The left eye of a robot's head is a large window: a camera looks out through it, but people shouldn't see the works inside. It closes a recess in the head's curved shell, 1.2 mm deep, with a 3 mm ledge round the opening and a bezel standing 1 mm above the skin. Seen from the front, the recess has corners at (7, −60), (86, −40), (100, 63) and (9, 57) mm from the head's centre, rounded by 14, 76, 24 and 56 mm. The skin is round about the upright axis; its profile has arcs of 112, 152 and 78 mm radius, centred at (0, 36), (−24, 4) and (0, −66) mm out and up. Only indoor light and touch act on it. Two left lenses are made a year.

A window that follows a double-curved head would need a mould if it were formed or cast, and there are only two a year. I print it in clear resin, dyed blue. Layer lines and support marks leave it cloudy, so both faces must be wet-sanded and polished until small print can be read through it. Then the camera sees out, but people can see in too: the frame, the camera mounts and the shell's inside are pale nylon. If the blue passes half the light, they send up to 0.5 × 0.5 × 80% = 20% of it back out, far more than the 4% that the lens's face reflects, so the works would show. These parts must be dyed or painted matt black; then about 1% comes back, and the inside of the head doesn't show.

Both faces follow the skin's curve. The outer one stands 1.5 mm above the skin, so it is 0.5 mm above the bezel. The inner one lies 1.12 mm below the skin, which makes an even 2.6 mm wall and leaves 0.08 mm for adhesive on the ledge.

The edge is drawn 0.04 mm inside the recess all round, to locate the lens while it is bonded. But the shell is printed too, in nylon, and over 100 mm the lens can be out by some 0.2 mm and the shell by 0.3 mm: together 0.25 mm a side. So the lens may not go in as printed, and its edge must be sanded until it drops on to the ledge without force. If it comes out loose, tape holds it central while the adhesive sets. It has no screws or tabs, so nothing but the ledge frames the view.

CAD program (build123d, mm):

```python
"""Left eye lens."""

import functools
import math
from types import SimpleNamespace as Sizes
from build123d import *

HEAD_SKIN = Sizes(crown=(0, 36, 112), flank=(-24, 4, 152), chin=(0, -66, 78))  # centres and radii of its three arcs
EYE_OUTLINE = ((7, -60, 14), (86, -40, 76), (100, 63, 24), (9, 57, 56))
LENS = Sizes(proud=1.5, seat=1.2, ledge=3, play=0.04, bezel=(1, 3))
route_cards = {}  # for each piece: its turned profile, its shape before drilling, its holes and its threads


def piece(make):
    """Builds a piece once and keeps its route card."""
    built = {}

    @functools.wraps(make)
    def once(*sizes):
        global _card
        if repr(sizes) not in built:
            _card = Sizes(profile=None, blank=None, holes=[], threads=[])
            built[repr(sizes)] = part = make(*sizes)
            route_cards[id(part)] = _card
        return built[repr(sizes)]

    return once


def polar(r, degrees):
    return r * math.cos(math.radians(degrees)), r * math.sin(math.radians(degrees))


def joined(runs):
    """The face inside runs of one point, two (a line) or three (an arc), joined by lines."""
    edges = []
    for run, following in zip(runs, runs[1:] + runs[:1]):
        if len(run) > 1:
            edges.append(Edge.make_three_point_arc(*run) if len(run) == 3 else Edge.make_line(*run))
        if (run[-1] - following[0]).length > 1e-6:
            edges.append(Edge.make_line(run[-1], following[0]))
    return Face(Wire(edges))


def corners(*points):
    """A polygon of (u, v); a third number rounds that corner, or chamfers it if negative."""
    spots, runs = [Vector(p[0], p[1]) for p in points], []
    for k, (point, spot) in enumerate(zip(points, spots)):
        size = point[2] if len(point) > 2 else 0
        back, ahead = (spots[k - 1] - spot).normalized(), (spots[(k + 1) % len(spots)] - spot).normalized()
        if size > 0:
            half = math.radians(back.get_angle(ahead)) / 2
            crown = spot + (back + ahead).normalized() * (size / math.sin(half) - size)
            runs.append([spot + back * (size / math.tan(half)), crown, spot + ahead * (size / math.tan(half))])
        else:
            runs.append([spot - back * size, spot - ahead * size] if size else [spot])
    return joined(runs)


def pad(axis, outlines, start, end, mode=Mode.ADD):
    """Extrudes outlines along "x" (drawn in y, z), "y" (in x, z) or "z" (in x, y)."""
    low, high = sorted((start, end))
    plane = {"x": Plane.YZ.offset(low), "y": Plane.XZ.offset(-high), "z": Plane.XY.offset(low)}[axis]
    with BuildSketch(plane) as sketch:
        add(outlines)
    extrude(sketch.sketch, high - low, dir=plane.z_dir, mode=mode)


def egg(wall):
    """The head's skin, or what lies `wall` inside it."""
    h = HEAD_SKIN
    turns = [-90, *[math.degrees(math.atan2(pole[1] - h.flank[1], pole[0] - h.flank[0])) for pole in (h.chin, h.crown)], 90]
    arcs = [[Vector(u, v) + Vector(*polar(r - wall, a + (b - a) * t)) for t in (0, 0.5, 1)] for (u, v, r), a, b in zip((h.chin, h.flank, h.crown), turns, turns[1:])]
    arcs[1][0], arcs[1][2] = arcs[0][2], arcs[2][0]
    return Solid.revolve(Plane.YZ * joined(arcs), 360, Axis.Z).rotate(Axis.Z, 45)


def eye_outline(side, grow=0):
    outline = corners(*[(side * x, z, r) for x, z, r in EYE_OUTLINE][::side])
    return Face(outline.outer_wire().offset_2d(grow)) if grow else outline


@piece
def make_eye_lens(side):
    with BuildPart() as lens:
        add(egg(-LENS.proud))
        pad("y", eye_outline(side, -LENS.play), -200, 0, Mode.INTERSECT)
        add(egg(LENS.seat - 2 * LENS.play), mode=Mode.SUBTRACT)
    return lens.part


result = make_eye_lens(1)
```
